This is the middle section of a sealed outdoor steering servo. It spaces a gear deck from a bottom cover and carries the motor's heat, about 1.4 W, to the air. Datum: centre of the servo's base, X lengthwise, Z up.

The cover seats at Z 4.0 and the deck at Z 33.3, each with a soft gasket round the edge. The motor can, Ø24.4, stands at X 15.4 from Z 4.1 to 31.1. A potentiometer at X −15 reaches Y ±13.3. Four Ø2.5 screws pass at X ±25.4, Y ±11.8. A Ø8 deck boss at X 1.8 hangs to Z 31.1, and a board neck 15 wide runs to the motor with its top at Z 4.1. The lead leaves at the −X end in a rubber neck, 6.9 wide and 3.25 high from Z 4, to be squeezed about 0.35 per side and in height.

Stay inside 64 × 32 mm with ends of radius 30.7. We need 10,000 a year.

Heat has to get from a round can to the outside, and almost everything here runs straight along Z. That suits an extrusion in 6063-T6, sawn, faced to 29.3 mm and anodised against mud. At 10,000 a year the die is soon paid for.

The cradle is bored to 24.5, which leaves 0.05 mm round the can for a heat-conducting filler. It joins both side walls, so the heat has a short way out. The sides are 1.3 mm thick and leave 14.3 mm from the centre line, clear of the potentiometer. The ends are 1.9 mm, because seven cooling grooves take 0.6 of that.

The Ø3 screw channels open into the hollows beside them, so the die needs no thin separate cores. Milling then adds what the profile can't give: the cradle is cut back 2.6 mm at both ends, 17 wide, for deck boss and board neck, and a notch of 6.2 × 2.9 grips the lead's rubber.

CAD program (CadQuery, mm):

```python
"""Middle case."""

import math
import cadquery as cq

LENGTH = 64
WIDTH = 32
END_R, CORNER_R = 30.7, 1.5
END_X = LENGTH / 2 - END_R
CASE_BOTTOM = 4
CASE_TOP = 33.3
SCREW_X, SCREW_Y = 25.4, 11.8
SCREWS = [(i * SCREW_X, j * SCREW_Y) for i in (-1, 1) for j in (-1, 1)]
STAGE_1 = (0.4, 12, 56, 0.3)
STAGE_4 = (0.6, 14, 42, 0.3)
OUTPUT_X = -15
MIDDLE_X = OUTPUT_X + STAGE_4[0] * (STAGE_4[1] + STAGE_4[2]) / 2
MOTOR_X = MIDDLE_X + STAGE_1[0] * (STAGE_1[1] + STAGE_1[2]) / 2
CASE_INSET, CASE_END_INSET = 0.4, 0.8
SIDE_WALL, END_WALL = 1.3, 1.9
GROOVES, GROOVE_PITCH, GROOVE_W, GROOVE_DEPTH = 7, 5.2, 1.4, 0.6  # cooling grooves in each end, the pitch in degrees
CRADLE_D, CRADLE_WALL, CRADLE_GAP, CRADLE_WEB_X = 24.5, 1.2, 43, 9  # bored, and bonded to the motor's can to take its heat; the gap in degrees to each side
CHANNEL_D, CHANNEL_WALL, CHANNEL_MOUTH, PROFILE_R = 3, 1.2, 1.9, 0.4
CHANNEL_TURNS = (45, 75)  # where the channels open, at the shaft end and at the motor end
RELIEF_W, RELIEF_DEPTH = 17, 2.6  # the cradle is cut back at both ends, for deck and board
NOTCH_W, NOTCH_H = 6.2, 2.9  # for the strain relief
HEIGHT = CASE_TOP - CASE_BOTTOM


def base():
    """A fresh workplane at the bottom of the case."""
    return cq.Workplane("XY", origin=(0, 0, CASE_BOTTOM))


def plan(inset, end_inset):
    """The case's outline at full height, set in at the sides and at the ends."""
    half, radius = WIDTH / 2 - inset, END_R - end_inset
    x = END_X + math.sqrt(radius**2 - half**2)
    return (
        base()
        .moveTo(-x, -half)
        .lineTo(x, -half)
        .threePointArc((END_X + radius, 0), (x, half))
        .lineTo(-x, half)
        .threePointArc((-END_X - radius, 0), (-x, -half))
        .close()
        .extrude(HEIGHT)
        .edges("|Z")
        .fillet(CORNER_R)
    )


def corner_bosses(d):
    """Bosses of diameter d round the four screws, run out into the corners of the case."""
    run = WIDTH / 2 - SCREW_Y + 1
    return (
        base()
        .rarray(2 * SCREW_X + run, 2 * SCREW_Y + run, 2, 2)
        .rect(d + run, d + run)
        .extrude(HEIGHT)
        .edges("|Z")
        .fillet(d / 2)
    )


def is_corner(edge):
    """Whether an upright edge of the room is sharp, not where a boss's round runs into its flats."""
    c = edge.Center()
    return abs(abs(c.x) - SCREW_X) > 1e-3 and abs(abs(c.y) - SCREW_Y) > 1e-3


def case_room():
    """The room inside: round the motor's cradle, with four open screw channels."""
    reach = LENGTH / 4
    rise = reach * math.tan(math.radians(CRADLE_GAP))
    gap = (
        base()
        .polyline([(MOTOR_X, 0), (MOTOR_X + reach, -rise), (MOTOR_X + reach, rise)])
        .close()
        .extrude(HEIGHT)
    )
    web = (
        base()
        .moveTo((CRADLE_WEB_X + SCREW_X) / 2, 0)
        .rect(SCREW_X - CRADLE_WEB_X, WIDTH)
        .extrude(HEIGHT)
    )
    cradle = (
        base()
        .moveTo(MOTOR_X, 0)
        .circle(CRADLE_D / 2 + CRADLE_WALL)
        .extrude(HEIGHT)
        .union(web)
        .cut(gap)
    )
    room = (
        plan(CASE_INSET + SIDE_WALL, CASE_END_INSET + END_WALL)
        .cut(cradle)
        .cut(corner_bosses(CHANNEL_D + 2 * CHANNEL_WALL))
        .union(base().moveTo(MOTOR_X, 0).circle(CRADLE_D / 2).extrude(HEIGHT))
    )

    mouth = (
        base()
        .moveTo((CHANNEL_D + CHANNEL_WALL) / 2, 0)
        .rect(CHANNEL_D + CHANNEL_WALL, CHANNEL_MOUTH)
        .extrude(HEIGHT)
    )
    channel = base().circle(CHANNEL_D / 2).extrude(HEIGHT).union(mouth)
    for x, y in SCREWS:
        turn = math.copysign(CHANNEL_TURNS[x > 0], -y)
        room = room.union(channel.rotate((0, 0, 0), (0, 0, 1), turn).translate((x, y, 0)))

    return room.edges("|Z").filter(is_corner).fillet(PROFILE_R)


case = plan(CASE_INSET, CASE_END_INSET)
for side in (-1, 1):
    grooves = (
        base()
        .center(side * END_X, 0)
        .polarArray(
            END_R - CASE_END_INSET,
            90 - 90 * side - GROOVE_PITCH * (GROOVES - 1) / 2,
            GROOVE_PITCH,
            GROOVES,
            fill=False,
        )
        .rect(2 * GROOVE_DEPTH, GROOVE_W)
        .extrude(HEIGHT)
        .edges("|Z")
        .fillet(PROFILE_R)
    )
    case = case.cut(grooves)
case = case.cut(case_room())

for z in (CASE_BOTTOM, CASE_TOP):
    relief = cq.Workplane("XY").box(CRADLE_D / 2, RELIEF_W, 2 * RELIEF_DEPTH)
    case = case.cut(relief.translate((MOTOR_X - CRADLE_D / 2, 0, z)))

notch = cq.Workplane("XY").box(4 * END_WALL, NOTCH_W, NOTCH_H, centered=(True, True, False))
case = case.cut(notch.translate((-LENGTH / 2, 0, CASE_BOTTOM)))

result = case
```
